Each motor of a farm drone sits on a pod at the end of its arm. This is the pod's lower half: it closes the pod, grips the arm and cools the speed controller. 120,000 a year.

Datum: where the motor shaft crosses the arm's axis; x outward, z up.
- The upper half meets it at z = 0, where liquid gasket seals the joint: a round housing of 52 mm radius and a sleeve back to x = −125. It has tapped M4 holes at (−112, ±31.5) and (40, ±40).
- The arm, a 50 mm tube, ends at x = −56. An M5 bolt crosses it at x = −85, its nut seating at z = −29.5.
- A 90 mm round board hangs with its underside at z = −12. Its transistors reach the case through a soft thermal pad, 3.5 mm thick, to be squeezed to 3 mm.
- On some pods a spray lance under 0.3 kg hangs from z = −28 by two M4 screws at (0, ±36).

The propeller blows down over it. Rain, dust, 40 °C; 60 A.

Heat decides the material: the case is the controller's heat sink, so it must be metal. At this volume that means an A380 die casting, drawn straight down from the split. It is tumbled and painted.

The floor lies at z = −15, which leaves exactly 3 mm for the pad. Below a 2.5 mm wall stand nine fins, 2.6 mm thick and about 10 mm high, at 9 mm pitch. They add some 140 cm² to a base of 85 cm². They point along the mould's draw, so they need no slide.

A half sleeve with a 2.5 mm wall holds the tube over 68 mm, and a step behind the tube's end leaves a 44 mm way for cables. Four ears, 5 mm thick, take the screws up into the upper half. A boss under the sleeve gives the cross bolt's nut a flat seat.

Two more bosses, level with the fins, are tapped M4 for the lance. Every case has them, so one casting serves all six pods.

The part in build123d (millimetres):

```python
"""Controller case."""

import math
from collections import namedtuple
from build123d import *

CUT = Mode.SUBTRACT
DRAFT = 1
RIB_DRAFT = 0.5
SIDES = (1, -1)
PITCH = {3: 0.5, 4: 0.7, 5: 0.8, 6: 1, 8: 1.25}
CLEAR = {3: 3.4, 4: 4.5, 5: 5.5, 6: 6.6, 8: 8.2}
Bore = namedtuple("Bore", "at along d depth kind", defaults=["drill"])  # kind: drill, flat, ream or tap


def sin(a):
    return math.sin(math.radians(a))


def tan(a):
    return math.tan(math.radians(a))


def box(u0, u1, v0, v1, radius=0):
    return [(u0, v0, radius), (u1, v0, radius), (u1, v1, radius), (u0, v1, radius)]


def paired(*spots):
    """Each spot and its mirror image across y = 0."""
    return [(x, s * y) for x, y in spots for s in SIDES]


ARM_D = 50
CABLE_WAY = 44
BOLT_PAD = 29.5
POD_R = 52
POD_WALL = 2.5
CASE_FLOOR = -15
FIN_Z = -28
NECK_X, TUBE_END, POD_BOLT_X = -125, -56, -85
POD_EARS = paired((-112, 31.5), (40, 40))
CASE_EAR = 5
BRACKET_SCREWS = paired((0, 36))


def anticlockwise(corners):
    return corners if sum(a[0] * b[1] - a[1] * b[0] for a, b in zip(corners, corners[1:] + corners[:1])) > 0 else corners[::-1]


def outline(corners, on=Plane.XY):
    """A sketch through corners (u, v) or (u, v, radius)."""
    corners, ends, edges = anticlockwise(corners), [], []
    points = [Vector(*c[:2]) for c in corners]
    for before, corner, after, c in zip(points[-1:] + points[:-1], points, points[1:] + points[:1], corners):
        back, ahead, radius = (before - corner).normalized(), (after - corner).normalized(), c[2] if len(c) > 2 else 0
        half = back.get_angle(ahead) / 2
        ends.append([corner + leg * (radius / tan(half)) for leg in (back, ahead)])
        if radius:
            edges.append(Edge.make_three_point_arc(ends[-1][0], corner + (back + ahead).normalized() * (radius / sin(half) - radius), ends[-1][1]))
    edges += [Edge.make_line(a[1], b[0]) for a, b in zip(ends, ends[1:] + ends[:1])]
    return on * Face(Wire(edges))


def inset(corners, by):
    """The outline moved inward; its radii follow."""
    corners, moved = anticlockwise(corners), []
    for a, b, c in zip(corners[-1:] + corners[:-1], corners, corners[1:] + corners[:1]):
        into, away = Vector(b[0] - a[0], b[1] - a[1]).normalized(), Vector(c[0] - b[0], c[1] - b[1]).normalized()
        step = Vector(-into.Y - away.Y, into.X + away.X) * (by / (1 + into.dot(away)))
        radius = max(b[2] - math.copysign(1, into.cross(away).Z) * by, min(b[2], 0.4)) if len(b) > 2 and b[2] else 0
        moved.append((b[0] + step.X, b[1] + step.Y, radius))
    return moved


def pad(corners, z0, z1, draft=DRAFT, on=Plane.XY, mode=Mode.ADD):
    """An extrusion that narrows from z0 toward z1."""
    foot = outline(corners, on.offset(z0))
    if draft:
        return loft([foot, outline(inset(corners, abs(z1 - z0) * tan(draft)), on.offset(z1))], ruled=True, mode=mode)
    return extrude(foot, abs(z1 - z0), dir=(on.z_dir * (z1 - z0)).normalized(), mode=mode)


def turned(profile, on=Plane.XY, mode=Mode.ADD):
    """A profile of (radius, height) revolved about the plane's normal."""
    return revolve(outline(profile, Plane(on.origin, on.x_dir, -on.y_dir)), Axis(on.origin, on.z_dir), mode=mode)


def posts(spots, d, z0, z1, draft=DRAFT, on=Plane.XY, mode=Mode.ADD):
    """Round bosses or cored holes, d across at z0, that narrow toward z1."""
    high = abs(z1 - z0)
    feet = [Plane(on.from_local_coords((x, y, z0)), on.x_dir, on.z_dir * (z1 - z0)) for x, y in spots]
    add([Solid.make_cone(d / 2, d / 2 - high * tan(draft), high, foot) if draft else Solid.make_cylinder(d / 2, high, foot) for foot in feet], mode=mode)


def ribs(lines, thick, z0, z1, draft=RIB_DRAFT, mode=Mode.ADD):
    """Straight ribs between pairs of points, with softened ends."""
    made = []
    for a, b in lines:
        run = Vector(b) - Vector(a)
        made.append(pad(box(0, run.length, -thick / 2, thick / 2, 0.45 * thick), z0, z1, draft, Plane(a, run, (0, 0, 1)), Mode.PRIVATE))
    add(made, mode=mode)


def drill(bores):
    """Drilled, flat-bottomed, reamed and tapped holes; threads are plain, at the major diameter."""
    tools = []
    for b in bores:
        r = b.d / 2
        if b.kind == "tap":
            core, end = r - PITCH[b.d] / 2, b.depth + 2 * PITCH[b.d]
            profile = [(r, b.depth), (core, b.depth), (core, end), (0, end + 0.6 * core)]
        else:
            profile = [(r, b.depth), (0, b.depth + 0.6 * r * (b.kind != "flat"))]
        tools.append(turned([(0, -0.5), (r, -0.5), *profile], Plane(b.at, z_dir=b.along), Mode.PRIVATE))
    add(tools, mode=CUT)


def gate_land(at, out, into, wide, deep):
    """The flat at which a gate is trimmed off."""
    pad(box(-2, 0, -wide / 2, wide / 2), 0, deep, 2, Plane(at, out, into))


UP, DOWN = (0, 0, 1), (0, 0, -1)


def pod_neck(side, end, ear):
    """One half of the sleeve that grips the arm tube, with its screw ears."""
    turned([(0, NECK_X - 1.5), (ARM_D / 2 + POD_WALL, NECK_X), (ARM_D / 2 + POD_WALL, end, 2), (0, end + 1.5)], Plane.YZ)
    split(bisect_by=Plane.XY, keep=Keep.TOP if side > 0 else Keep.BOTTOM)
    posts([(POD_BOLT_X, 0)], 14, side * 20, side * BOLT_PAD, 3)
    for x, y in POD_EARS:
        out = Vector(max(x, 0), y).normalized()
        pad(box(-9, 5, -5, 5, 4.9), 0, side * ear, 2, Plane((x, y), out, UP))


def pod_saddle(end):
    r = ARM_D / 2
    turned([(0, NECK_X - 2), (r + 0.8, NECK_X - 2), (r, NECK_X + 1), (r, TUBE_END), (CABLE_WAY / 2, TUBE_END + 0.3), (CABLE_WAY / 2, end, 1), (0, end + 1.2)], Plane.YZ, CUT)


MOUNT_GATE, CASE_GATE = [((POD_R + 0.2, 0, 0), (1, 0, 0), into, 16, 2.2) for into in (UP, DOWN)]
CASE_BORES = [*[Bore((x, y, FIN_Z), UP, 4, 8.5, "tap") for x, y in BRACKET_SCREWS], Bore((POD_BOLT_X, 0, -BOLT_PAD), UP, 5.2, 8)]
machined = True

bottom = CASE_FLOOR - POD_WALL
with BuildPart() as case:
    pod_neck(-1, -37, CASE_EAR)
    turned([(0, 0), (POD_R, 0), (POD_R - 0.8, bottom, 4), (0, bottom)])
    gate_land(*CASE_GATE)
    half = lambda y: math.sqrt((POD_R - 7) ** 2 - y * y)
    ribs([((-half(y), y), (half(y), y)) for y in range(-36, 37, 9)], 2.6, bottom + 1, FIN_Z, 2.5)  # cooling fins
    posts(BRACKET_SCREWS, 8.6, bottom + 1, FIN_Z, 2)
    turned([(0, 0), (POD_R - POD_WALL, 0), (POD_R - POD_WALL - 0.8, CASE_FLOOR, 1.5), (0, CASE_FLOOR)], mode=CUT)
    pod_saddle(-40)
    posts(POD_EARS, CLEAR[4], -CASE_EAR, 0, -3, mode=CUT)
    if machined:
        drill(CASE_BORES)

result = case.part
```
